- Carries the small bracket of an angle encoder inside a robot's hand. One post is the bracket's pivot, a second one its stop.
- Root: a 4 mm hole through a 3.5 mm aluminium web. Datum is the web's inner face.
- The bracket is a 2 mm plate whose near face must lie 25 mm from the datum. Its hole is 3 mm at the pivot and 4 mm at the stop; both posts are to be identical.
- The plate must turn freely, stay on, and come off for service.
- Sideways force at the plate: up to 3 N. The gears' mesh depends on the post staying put.
- Close to the web, a lever swings past at 4.7 mm from the post's axis.
- Dry room; two per year.

Stiffness and position matter here, not strength. A 5 mm body, 25 mm long, bends by only 0.003 mm under 3 N, and still clears the passing lever by 2.2 mm.

I turn it from 303 stainless bar, which needs no coating on its running surface. At the root a 4.02 mm seat presses into the 4 mm hole for the web's full 3.5 mm, and the body's shoulder stops on the web, which sets the 25 mm. At the other end the shoulder carries the plate on a 2.96 mm journal. The journal is 2.05 mm long, so a clip beyond it leaves the 2 mm plate 0.05 to 0.1 mm of play. The groove is 2.3 mm for a standard E-clip, with 1 mm of pin behind it. Chamfers lead in the press seat and the plate.

The part in build123d (millimetres):

```python
"""Encoder post."""

from build123d import *

EDGE = 0.3  # lead-in chamfer
RUN = 0.04
PRESS = 0.02
END_PLAY = 0.05
SMALL_CLIP = (2.3, 6, 0.6)
CLIP_GROOVE, CLIP_END = SMALL_CLIP[2] + END_PLAY, 1  # the small clip's groove, and the pin's length beyond it
FORK_OUT = 23
FORK_WEB = 3.5
ENCODER_X = 5.5
ENCODER_PLATE_T = 2
STUD_D = 5
STUD_SEAT = 4
STUD_JOURNAL = 3
UP = (Align.CENTER, Align.CENTER, Align.MIN)


def drum(d, z0, z1, mode=Mode.ADD):
    """A round step on the z axis."""
    with Locations((0, 0, z0)):
        Cylinder(d / 2, z1 - z0, align=UP, mode=mode)


def rims(builder, *circles):
    """The round edges on the z axis, each given as (diameter, height)."""
    return [e for e in builder.edges().filter_by(GeomType.CIRCLE) for d, z in circles if abs(2 * e.radius - d) < 1e-3 and (e.arc_center - Vector(0, 0, z)).length < 1e-3]


def clipped_journal(builder, d, z0, z1):
    """A running journal from z0 to z1, and beyond it the groove for a small clip."""
    end = z1 + CLIP_GROOVE + CLIP_END
    drum(d - RUN, z0, z1)
    drum(SMALL_CLIP[0], z1, z1 + CLIP_GROOVE)
    drum(d - RUN, z1 + CLIP_GROOVE, end)
    chamfer(rims(builder, (d - RUN, end)), EDGE)


STUD_L, STUD_JOURNAL_L = FORK_OUT - FORK_WEB + ENCODER_X, ENCODER_PLATE_T + END_PLAY

with BuildPart() as post:
    drum(STUD_SEAT + PRESS, -FORK_WEB, 0)
    drum(STUD_D, 0, STUD_L)
    clipped_journal(post, STUD_JOURNAL, STUD_L, STUD_L + STUD_JOURNAL_L)
    chamfer(rims(post, (STUD_SEAT + PRESS, -FORK_WEB)), EDGE)

result = post.part
```
